Joins the lower eye of a coil-over damper to the fork of a suspension arm on a small robot that is wheeled through disinfectant mist. The fork is 20 mm wide outside, with reamed 8 mm bores and a 10.4 mm slot; the eye between its cheeks is 9.8 mm wide with an 8.06 mm bore. The spring pushes with up to 80 N while the arm swings 7.5 degrees each way. A turning wheel hub passes 7.5 mm from the fork's outer face, and a frame stands 10 mm from the inner one. The pin must come out with hand tools; 2,400 are needed a year.

The load hardly matters: 80 N in double shear on an 8 mm pin is 0.8 MPa. The bores set the diameter, and the mist sets the material, so I turn it from 303 stainless bar, which machines easily and needs no coating.

The shank measures 7.96 mm, an easy push fit in the fork that still lets the eye turn. On the side toward the hub there is only a flat head, 11 mm across and 2 mm high, which leaves 5.5 mm to the hub. The other end has a groove, 6 mm at its root and 0.8 mm wide, for a standard E-clip that a screwdriver removes; the pin then slides out once the wheel is off. The groove starts 20.3 mm under the head and leaves the 0.7 mm clip another 0.1 mm, so the pin has 0.4 mm of end play and cannot pinch the fork. Two millimetres of shank beyond the groove back up the clip, and a 0.5 mm chamfer leads the pin in.

The model, in CadQuery:

```python
"""Damper pin."""

import cadquery as cq

ARM_W = 20
PIN_R, PIN_HEAD_R, PIN_HEAD_H, CLIP_GROOVE_R, CLIP_GROOVE_W, PIN_TAIL = 3.98, 5.5, 2, 3, 0.8, 2
DAMPER_GRIP = ARM_W + 0.3


def headed_pin(grip):
    """A pin with its head on z = 0 and a groove for a DIN 6799 clip."""
    end = -grip - CLIP_GROOVE_W - PIN_TAIL
    pin = (
        cq.Workplane("XY")
        .circle(PIN_HEAD_R)
        .extrude(PIN_HEAD_H)
        .union(cq.Workplane("XY").circle(PIN_R).extrude(end))
        .faces("<Z")
        .chamfer(0.5)
    )
    groove = (
        cq.Workplane("XY", origin=(0, 0, -grip))
        .circle(CLIP_GROOVE_R + 2)
        .circle(CLIP_GROOVE_R)
        .extrude(-CLIP_GROOVE_W)
    )
    return pin.cut(groove)


def make_damper_pin():
    return headed_pin(DAMPER_GRIP)


result = make_damper_pin()
```
